- Stands between a cooling fan and an RF coil. It keeps the coil's 13.56 MHz field from the fan's motor, and fingers from the blades when the door is off.
- Datum, mm: x from the box's centre line, y rearward from the door's rear face, z up from the chamber plate.
- Fan: 119.5 square, bore 115, centred on x = -14.5, z = 63.5; its rear face is at y = 25.8.
- Supports: four earthed spacers with M3 threads, ending at y = 27, at (x, z) = (-81.5, 92), (52.5, 110), (-81.5, 18), (52.5, 36).
- Coil: axis along x, nearest surface at y = 37.8, up to 3 kV peak. Air gap 1 mm per kV, 5 mm at least.
- Base floor at z = 2; a switch bracket begins at x = 68.
- Passes 0.008 m³/s of air. Openings 5 mm across at most.
- Quantity: 200 a year.

An earthed plate with slots stops the field and the fingers but passes the air, if the slots run along the currents that the coil induces in it. It is laser-cut flat from 1.5 mm 5052-H32, which conducts well and needs no bends here.

The plate is 119.5 x 116, to cover the fan's bore. Four arms, 10 wide, reach out to the spacers beside the fan's frame.

Sixty slots of 25 x 5 keep to the 5 mm limit. Together they open 60 x 120 = 7,200 mm², so the air passes at 0.008/0.0072 = 1.1 m/s. The webs between them are 2.5 wide.

The slots stand upright, 15 side by side in 4 rows. The coil's axis is along x, so the currents in the plate run up and down. Slots lying across them, 4 to a row, would leave them only 119.5 - 4 x 25 = 19.5 mm of metal, and much of the magnetic field would leak through to the motor. Upright slots leave 119.5 - 15 x 5 = 44.5 mm, in strips that run with the currents. The pattern is 110 wide and 107.5 high, which fits the plate.

On its spacers the plate lies from y = 27 to 28.5. That leaves 1.2 mm to the fan and 9.3 mm to the coil, where 3 kV asks for 5. Only its four corners are rounded, to 7 mm in outline; the cut edges are square. They must be deburred, because a sharp burr facing the coil would invite corona. The mean field there is 3/9.3 = 0.32 kV/mm, and air stands about 3. The lower edge clears the base's floor by 3.5 mm.

The model, in CadQuery:

```python
"""Fan shield, drawn flat: x and y here are the brief's x and z; z = 0 is the coil side, at the brief's y = 28.5, and z points to the fan."""

import cadquery as cq

THIN = 1.5
M3_CLEAR = 3.4
FAN = 119.5
DOOR_FAN = (-14.5, 63.5)
DUCT_SCREWS = [(DOOR_FAN[0] + s * 67, z) for s, z in ((-1, 92), (1, 110), (-1, 18), (1, 36))]
FAN_SHIELD = 116
SLOT = (25, 5)
SLOT_WEB = 2.5


arms = (
    cq.Workplane("XY")
    .pushPoints([((x + DOOR_FAN[0]) / 2, z) for x, z in DUCT_SCREWS])
    .slot2D(67 + 10, 10)
    .extrude(THIN)
)

slots = (
    cq.Workplane("XY", origin=(*DOOR_FAN, 0))
    .rarray(SLOT[1] + SLOT_WEB, SLOT[0] + SLOT_WEB, 15, 4)
    .slot2D(*SLOT, angle=90)  # upright, along the currents that the coil induces
    .extrude(THIN)
)

screw_holes = cq.Workplane("XY").pushPoints(DUCT_SCREWS).circle(M3_CLEAR / 2).extrude(THIN)

shield = (
    cq.Workplane("XY", origin=(*DOOR_FAN, 0))
    .rect(FAN, FAN_SHIELD)
    .extrude(THIN)
    .edges("|Z")
    .fillet(7)
    .union(arms)
    .cut(slots)
    .cut(screw_holes)
)

result = shield
```
